On the rear of a bearing block this part must clamp the outer rings of three matched bearings and close off the shaft's end. The block's rear face is 34 mm wide with a 28 mm bore and M3 threads on a 26 mm square; the last ring lies 2 mm inside that face, though each bearing may be up to 0.25 mm under its width, and a locknut 21 mm across turns on the shaft, which ends 9 mm behind the ring. The leg can push the rings against the cover with up to 1,400 N, and a plate rises behind the block at 30° from the seat plane, which lies 21 mm below the shaft's axis, starting 2 mm behind the block's face; 360 are made a year.

If the cover met the block's face, a set of narrow bearings would stay loose: three can be 0.75 mm short together. So the spigot is 2.9 mm long, and the flange stands 0.9 mm off the block. The screws then always pull on the rings.

The spigot is 27.94 mm across for the 28 mm bore. A room of 22.5 mm inside it clears the turning locknut, and at 11.4 mm deep it leaves 2.4 mm behind the shaft's end.

Four M3 screws share the 1,400 N: 350 N each, or 70 MPa in the thread. Their heads bear on a 4 mm flange, the upper two in 6 mm counterbores and the lower two in the open, so short screws will do.

Behind the flange the lower side is cut back to 12.5 mm below the axis, with its corners taken off. At the cover's end the rising plate is 13.8 mm below the axis, so it clears by over 1 mm. Milled aluminium 6061, in two set-ups.

The model, in CadQuery:

```python
"""Block cover. Its flange starts at z = 0; its spigot clamps the outer rings."""

import cadquery as cq

SLIP = 0.06  # play of a spigot, off the shaft
EDGE = 0.3
CLEAR = {3: 3.4, 4: 4.5, 5: 5.5, 6: 6.6, 8: 9}
NIP = 0.9  # a bearing cap stands so far off its housing, and so clamps the rings of a matched set, each up to 0.25 under its width (ISO 492)
BLOCK_FRONT, BLOCK_L, BLOCK_W = -25, 40, 34
BLOCK_REAR = BLOCK_FRONT - BLOCK_L
LIP_T = 2
SWIVEL_BEARING = (15, 28, 7)
SPACER_L = 15
FRONT_BEARING_X = BLOCK_FRONT - LIP_T  # its front face
TANDEM_BEARING_X = FRONT_BEARING_X - SWIVEL_BEARING[2]
REAR_BEARING_X = TANDEM_BEARING_X - SWIVEL_BEARING[2] - SPACER_L
SWIVEL_NUT_X = REAR_BEARING_X - SWIVEL_BEARING[2]
COVER_X = BLOCK_REAR - NIP
COVER_L, COVER_PLATE, COVER_SPIGOT = 13.5, 4, SWIVEL_NUT_X - COVER_X
HOOD_LOW, HOOD_CORNER = 12.5, 9  # clears the plate beside the seat
COVER_ROOM_D = 22.5
COVER_ROOM = 8.5
COVER_SCREW_AT = 13
SINK_D = 6  # counterbore for M3

HOOD = [(-BLOCK_W / 2, BLOCK_W / 2), (-BLOCK_W / 2, HOOD_CORNER - HOOD_LOW), (HOOD_CORNER - BLOCK_W / 2, -HOOD_LOW),
        (BLOCK_W / 2 - HOOD_CORNER, -HOOD_LOW), (BLOCK_W / 2, HOOD_CORNER - HOOD_LOW), (BLOCK_W / 2, BLOCK_W / 2)]

cover = (
    cq.Workplane("XY")
    .rect(BLOCK_W, BLOCK_W)
    .extrude(COVER_PLATE)
    .faces(">Z").workplane()
    .polyline(HOOD).close()
    .extrude(COVER_L - COVER_PLATE)
    .faces("<Z").workplane()
    .circle((SWIVEL_BEARING[1] - SLIP) / 2)
    .extrude(COVER_SPIGOT)
    .faces("<Z").edges().chamfer(EDGE)
    .faces("<Z").workplane()
    .hole(COVER_ROOM_D, COVER_SPIGOT + COVER_ROOM)  # room for the lock nut
    .faces(">Z").workplane()
    .rarray(2 * COVER_SCREW_AT, 2 * COVER_SCREW_AT, 2, 2)
    .cboreHole(CLEAR[3], SINK_D, COVER_L - COVER_PLATE)
)

result = cover
```
